- Shares a load between two parallel links and hands it to a bracket on a rover's suspension.
- Datum: the point midway between the links' lower joints. x runs through both joints, y towards the bracket.
- Joints: balls with a 6 mm bore, centred at x = ±9.25, 9.5 mm apart between their faces, on one M6 bolt along x.
- Links: 6 mm thick, with eyes of 11.5 mm radius; both lean up to 18° in x.
- Bracket: a plain flanged bush of 8 mm bore, from y = 12 to 21. The part swivels in it and must not slip out.
- Load: up to 270 N up or down at the datum, in a landing.
- Close to the ground: sand, water, no grease.
- 20 a year.

The links' lean shapes this pin. At 18°, the plane of a link's inner face comes to x = 4.6 at a height of 4.5 mm. A head that filled the 9.5 mm gap would have no safe room there. The head is therefore 5.5 mm wide and 9 mm high, with a 2 mm shim on each side. Beyond it a 7 mm neck passes between the eyes.

A 9 mm collar then meets the bush's flange at y = 12, the journal runs in the bush with slight play, and a groove at y = 21.5 takes an E-clip.

The neck is bent by 270 × 11 mm = 3 N m, which over 34 mm³ is 88 MPa. The thinnest metal is 1.45 mm above and below the 6.1 mm bolt hole. Both suit 303 stainless, which also gives the bush a clean running surface without a coating.

The pin is turned from bar, then its head is milled flat and cross-drilled.

CAD program (CadQuery, mm):

```python
"""Equaliser. The origin is the brief's datum, but z here is the brief's y, towards the bracket, and the head's height lies along y."""

import cadquery as cq

KINGPIN_Y = 173
CLEAR = {3: 3.4, 4: 4.5, 6: 6.1, 8: 8.2}
SLIP = 0.04
LEAD_IN = 0.5
PLATE_W = 68
LINK_Y = 118
SPACER_L = 9.5
HEAD_SHIM_T = 2
LUG_T = 8
JOURNAL_D = 8
BUSH_FLANGE_T = 1
EQUALISER_HEAD_L = 11
EQUALISER_HEAD_H = 9
E_CLIP_GROOVE = 6
E_CLIP_GROOVE_W = 0.75
EQUALISER_HEAD_W = SPACER_L - 2 * HEAD_SHIM_T
JOURNAL_FROM = KINGPIN_Y - PLATE_W / 2 - LUG_T - BUSH_FLANGE_T - LINK_Y  # counted from the plane of the links
JOURNAL_TO = JOURNAL_FROM + BUSH_FLANGE_T + LUG_T + 0.5
NECK_D, NECK_END, EQUALISER_END = 7, JOURNAL_FROM - 1, JOURNAL_TO + 2.5  # the neck gives the links room to lean
EQUALISER = [(0, EQUALISER_HEAD_L / 2), (NECK_D, EQUALISER_HEAD_L / 2),
             (NECK_D, NECK_END), (EQUALISER_HEAD_H, NECK_END), (EQUALISER_HEAD_H, JOURNAL_FROM),
             (JOURNAL_D - SLIP, JOURNAL_FROM), (JOURNAL_D - SLIP, JOURNAL_TO), (E_CLIP_GROOVE, JOURNAL_TO), (E_CLIP_GROOVE, JOURNAL_TO + E_CLIP_GROOVE_W), (JOURNAL_D - SLIP, JOURNAL_TO + E_CLIP_GROOVE_W),
             (JOURNAL_D - SLIP, EQUALISER_END - LEAD_IN), (JOURNAL_D - SLIP - 2 * LEAD_IN, EQUALISER_END), (0, EQUALISER_END)]

shaft = (
    cq.Workplane("XZ")
    .polyline([(d / 2, z) for d, z in EQUALISER])
    .close()
    .revolve(360, (0, 0), (0, 1))
)

pin = (
    cq.Workplane("XY")
    .box(EQUALISER_HEAD_W, EQUALISER_HEAD_H, EQUALISER_HEAD_L)
    .faces(">X")
    .workplane()
    .hole(CLEAR[6])
    .union(shaft)
)

result = pin
```
